Design the body of a servo motor, 20,000 a year. Datum: front face and shaft axis.
- End covers, 109 mm apart: 118.98 mm spigots, 5.5 long, with O-rings. Each has four M6 screws reaching up to 16 mm in, at (37.5, 57) and its quarter turns, and a 4 mm dowel at (-37.5, 57).
- Stator: 118.2 +0.05/-0.06 across, from 6 to 76 mm. It sheds about 150 W and must hold 28.7 N m, even overheated; its notches take 4 mm pins at 73 mm, 15.3 either side of centre.
- On top, 65 mm up: a connector block centred at 88.5 mm, foot 39 x 55, M3 screws 23 x 44.5 apart, earthed through its foot. Leads rise between 78 and 102 mm. An M4 earth screw sits at 84.5 mm, 11.7 off centre.
- M8 mounting screws on a 145 mm circle at 45° are tightened from behind, with 16 mm washers. Stay within 130 mm square.

The section is the same from end to end, so I extrude it in 6063 and saw it to 109 mm. It is a cross with 86 mm arms: the M8 axes lie 51.3 mm out, so 8.3 mm stays free for an 8 mm washer radius. Twelve grooves, 4 mm deep, add cooling surface on the sides.

The bore is extruded at 116 mm. Turning the stator's seat to 118 H7 leaves a 1 mm shoulder at 76 mm, which stops the stack. Heated to 160 °C, the seat opens by 0.39 mm against a grip of at most 0.25. Two pressed pins back up the grip when it is hot.

Both registers are 119 mm, with a 1.5 mm ramp at 20° so that the O-rings aren't cut. On top, a pad milled 0.3 mm deep stays unpainted for earthing. A 25 x 15 mm window passes the leads.

The part in build123d (millimetres):

```python
"""Housing. Its front face is at z = 0, and it runs toward -z. WINDOW_AT, POWER_AT, STACK_FRONT, STACK_BACK and STATOR_PIN_AT
count from the mounting face of the motor's front flange, which lies 18 mm in front of that."""

import functools
import math
from build123d import *

FRAME = 130
AXIS_HEIGHT = FRAME / 2
ARM_WIDTH, ARM_CORNER = 86, 3.5  # the cross-shaped section leaves room for the mounting bolts
WAIST_D, WAIST_BLEND = 127, 2
TIE_AT = (37.5, 57)  # four M6 at each end, in steps of 90 degrees
TIE_THREAD, TIE_DRILLED = 18, 22
DOWEL_AT = (-37.5, 57)
DOWEL_SUNK = 8
DOWEL_SEAT_D = 3.98
REGISTER_D, REGISTER_DEPTH = 119, 5.5
RING_RAMP, RING_RAMP_ANGLE = 1.5, 20  # the mouth of each register is wider than the O-ring that enters it
DRAFT = 1.5
FLANGE_DEPTH = 18
HOUSING_LENGTH = 109
HOUSING_FRONT = -FLANGE_DEPTH
PANEL, GROOVES, GROOVE_PITCH, GROOVE_WIDTH = 41, 3, 5.5, 3.6
GROOVE_DEPTH = 4
EXTRUDED_BORE, STATOR_SEAT_D = 116, 118
PAD, PAD_CORNER, PAD_DEPTH = (40, 56), 5, 0.3  # milled and left bare, for the connector block and the earth lug
PAD_HEIGHT = FRAME - PAD_DEPTH
WINDOW_AT, WINDOW_LENGTH, WINDOW_WIDTH, WINDOW_CORNER = -108, 25, 15, 5  # for the leads
EARTH_AT = (4, -11.7)  # from the middle of the connector block
POWER_AT = -106.5
BLOCK_SCREWS = (23, 44.5)
STACK_FRONT = -24
STACK_LENGTH = 70
STACK_BACK = STACK_FRONT - STACK_LENGTH
STATOR_PIN_AT = -91
STATOR_PIN_LENGTH = 10
STATOR_PIN_PLACES = (-15.3, 15.3)
METRIC = {2: (0.4, 1.6, 2.4, 3.8, 2, 1.5), 2.5: (0.45, 2.05, 2.9, 4.5, 2.5, 2), 3: (0.5, 2.5, 3.4, 5.5, 3, 2.5),
          4: (0.7, 3.3, 4.5, 7, 4, 3), 6: (1, 5, 6.6, 10, 6, 5)}
BLOCK_TAP = (3, 7, 8)
EARTH_TAP = (4, 10, 11.5)
TIE_TAP = (6, TIE_THREAD, TIE_DRILLED)
HANGING = (Align.CENTER, Align.CENTER, Align.MAX)


def fourfold(point):
    x, y = point
    return [(x, y), (-y, x), (-x, -y), (y, -x)]


def corners(width, height):
    return [(sx * width / 2, sy * height / 2) for sx, sy in ((1, 1), (-1, 1), (-1, -1), (1, -1))]


def lean(height, angle=DRAFT):
    return abs(height) * math.tan(math.radians(angle))


TIE_POINTS = fourfold(TIE_AT)
BLOCK_POINTS = corners(*BLOCK_SCREWS)


def half_section(points, blends=()):
    """A section of (radius, z) points, to be revolved about z; blends: (radius of the blend, indices of its corners)."""
    with BuildSketch(Plane.XZ) as section:
        Polygon(*points, align=None)
        for radius, indices in blends:
            fillet([section.vertices().sort_by_distance((*points[i], 0))[0] for i in indices], radius)
    return section.sketch


def cross(z=0):
    """The body's outline behind the flange."""
    with BuildSketch(Plane.XY.offset(z)) as sketch:
        RectangleRounded(FRAME, ARM_WIDTH, ARM_CORNER)
        RectangleRounded(ARM_WIDTH, FRAME, ARM_CORNER)
        Circle(WAIST_D / 2)
        fillet(sketch.vertices().filter_by(lambda v: abs(math.hypot(v.X, v.Y) - WAIST_D / 2) < 0.01), WAIST_BLEND)
    return sketch.sketch


@functools.cache
def tapped(d, thread, drilled):
    """A blind tapped hole with its drill point; the mouth is at z = 0."""
    core = METRIC[d][1] / 2
    with BuildPart() as hole:
        revolve(half_section([(0, 0), (d / 2, 0), (d / 2, -thread), (core, -thread), (core, -drilled), (0, -drilled - lean(core, 31))]), Axis.Z)
    return hole.part


def housing_section():
    """The extruded profile: three cooling grooves above and below the panel of each side."""
    rows = [side * (PANEL / 2 + GROOVE_WIDTH / 2 + k * GROOVE_PITCH) for side in (-1, 1) for k in range(GROOVES)]
    with BuildSketch() as section:
        add(cross())
        with Locations(*[(side * FRAME / 2, y) for side in (-1, 1) for y in rows]):
            SlotOverall(2 * GROOVE_DEPTH, GROOVE_WIDTH, mode=Mode.SUBTRACT)
        fillet(section.vertices().filter_by(lambda v: abs(abs(v.X) - FRAME / 2) < 0.01 and abs(v.Y) < ARM_WIDTH / 2 - ARM_CORNER - 1), 0.4)
        Circle(EXTRUDED_BORE / 2, mode=Mode.SUBTRACT)
    return section.sketch


def housing_bore():
    """(radius, z) from the front face to the rear one: register, stator seat, its shoulder, and the rear register."""
    register, seat, raw, shoulder = REGISTER_D / 2, STATOR_SEAT_D / 2, EXTRUDED_BORE / 2, STACK_BACK - HOUSING_FRONT
    rear, mouth = REGISTER_DEPTH - HOUSING_LENGTH, register + lean(RING_RAMP, RING_RAMP_ANGLE)
    return [(mouth, 0), (register, -RING_RAMP), (register, 0.4 - REGISTER_DEPTH), (seat, -REGISTER_DEPTH - 0.6), (seat, shoulder), (raw, shoulder),
            (raw, rear + 4), (register, rear), (register, RING_RAMP - HOUSING_LENGTH), (mouth, -HOUSING_LENGTH)]


block, pad = POWER_AT - HOUSING_FRONT, PAD_HEIGHT - AXIS_HEIGHT
with BuildPart() as housing:
    extrude(housing_section(), amount=-HOUSING_LENGTH)
    revolve(half_section([(0, 0), *housing_bore(), (0, -HOUSING_LENGTH)]), Axis.Z, mode=Mode.SUBTRACT)
    for z, turn in ((0, 0), (-HOUSING_LENGTH, 180)):
        with Locations(*[Location((x, y, z), (turn, 0, 0)) for x, y in TIE_POINTS]):
            add(tapped(*TIE_TAP), mode=Mode.SUBTRACT)
        with Locations(Location((*DOWEL_AT, z), (turn, 0, 0))):
            Cylinder(DOWEL_SEAT_D / 2, DOWEL_SUNK + 1, align=HANGING, mode=Mode.SUBTRACT)
    # Under the connector block: its pad, the window for the leads, four M3, the earth screw's thread and the stator's pins
    with BuildSketch(Plane.ZX.offset(pad)):
        with Locations((block, 0)):
            RectangleRounded(*PAD, PAD_CORNER)
    extrude(amount=PAD_DEPTH, mode=Mode.SUBTRACT)
    with BuildSketch(Plane.ZX.offset(FRAME / 2)):
        with Locations((WINDOW_AT - HOUSING_FRONT, 0)):
            RectangleRounded(WINDOW_LENGTH, WINDOW_WIDTH, WINDOW_CORNER)
    extrude(amount=-FRAME / 8, mode=Mode.SUBTRACT)
    with Locations(*[Location((across, pad, block + along), (-90, 0, 0)) for along, across in BLOCK_POINTS]):
        add(tapped(*BLOCK_TAP), mode=Mode.SUBTRACT)
    with Locations(Location((EARTH_AT[1], pad, block + EARTH_AT[0]), (-90, 0, 0))):
        add(tapped(*EARTH_TAP), mode=Mode.SUBTRACT)
    with Locations(*[Location((across, pad, STATOR_PIN_AT - HOUSING_FRONT), (-90, 0, 0)) for across in STATOR_PIN_PLACES]):
        Cylinder(DOWEL_SEAT_D / 2, STATOR_PIN_LENGTH, align=HANGING, mode=Mode.SUBTRACT)

result = housing.part
```
